- Passes the drive from a small motor to the gearhead beside it, inside a robotic thumb.
- Datum: gearhead axis, on top of the mounting plate (x, y, and height, mm).
- Driven gear at (0, 0): 35 teeth. Motor pinion at (−2.9, 10.8): 10 teeth. Both module 0.3, 20°, and 1.5 wide, from height 0.2 to 1.7.
- Pin for this part: hardened steel, 2.02 across, at (−2.50, 7.07), standing 1.65 high.
- Roof at height 1.9.
- Motor: 1.6 mN m rated, 4.1 peak, 33,600 rpm, both directions.
- Grease-filled and shut, indoors; quantity 300 a year.

The pin's place sets the tooth count. It stands 7.5 mm from the driven gear's axis: 0.3 × (35 + N) / 2 = 7.5 gives N = 15. The pinion's side agrees: 0.3 × (10 + 15) / 2 = 3.75 mm.

At 22,400 rpm the bore slides on its pin at 2.4 m/s. A separate bush would leave hardly any metal under the teeth, whose root circle is 3.75 mm. The whole gear is therefore phosphor bronze and runs directly on the hardened pin, with a 2.05 mm bore and 0.85 mm of wall.

The tooth load is small: 4.1 mN m / 1.5 mm = 2.7 N. Both meshes together press the pin with about 5.5 N, or 1.8 MPa. Bore life at this speed depends on the grease and is to be tested.

The gear is 1.5 mm wide, like its mates, which leaves 0.2 mm above and below. It is turned from bar and hobbed, with 0.04 mm of backlash in each mesh.

The part in build123d (millimetres):

```python
"""Idler, about its own axis, with its lower face on z = 0: in the brief this origin is (-2.50, 7.07), at height 0.2."""

from functools import cache
from math import acos, cos, degrees, pi, radians, sin, tan
from build123d import *

def polar(radius, angle, about=(0, 0)):
    return about[0] + radius * cos(radians(angle)), about[1] + radius * sin(radians(angle))


PRESS = 0.02                    # a pressed sleeve or pin is so much larger than its hole
RUN = 0.03                      # play of a pivot on its pin
FLANK = 20
PIN = 2
SPUR_MODULE = 0.3
SPUR_BACKLASH = 0.04
SPUR_W = 1.5
IDLER_TEETH = 15
UP = (0, 0, 1)


@cache
def spur_outline(teeth):
    """Involute teeth, of which one points along +x."""
    pitch_r = SPUR_MODULE * teeth / 2
    base, root = pitch_r * cos(radians(FLANK)), pitch_r - 1.25 * SPUR_MODULE
    involute = lambda radius: tan(acos(base / radius)) - acos(base / radius)
    half = lambda radius: degrees((pi * SPUR_MODULE - SPUR_BACKLASH) / (4 * pitch_r) + involute(pitch_r) - involute(radius))
    radii = (max(base, root + 0.05), pitch_r + SPUR_MODULE / 4, pitch_r + SPUR_MODULE)
    with BuildSketch() as tooth:
        with BuildLine():
            low, high = ([polar(radius, way * half(radius)) for radius in radii] for way in (-1, 1))
            for flank in (low, high):
                ThreePointArc(flank)
            Line(low[-1], high[-1])
            Polyline(low[0], *[polar(root - 0.1, way * half(radii[0])) for way in (-1, 1)], high[0])
        make_face()
    with BuildSketch() as gear:
        Circle(root)
        with PolarLocations(0, teeth):
            add(tooth.sketch)
    return gear.sketch


@cache
def make_idler():
    with BuildPart() as idler:
        extrude(spur_outline(IDLER_TEETH), amount=SPUR_W, dir=UP)
        Hole((PIN + PRESS + RUN) / 2)
    return idler.part


result = make_idler()
```
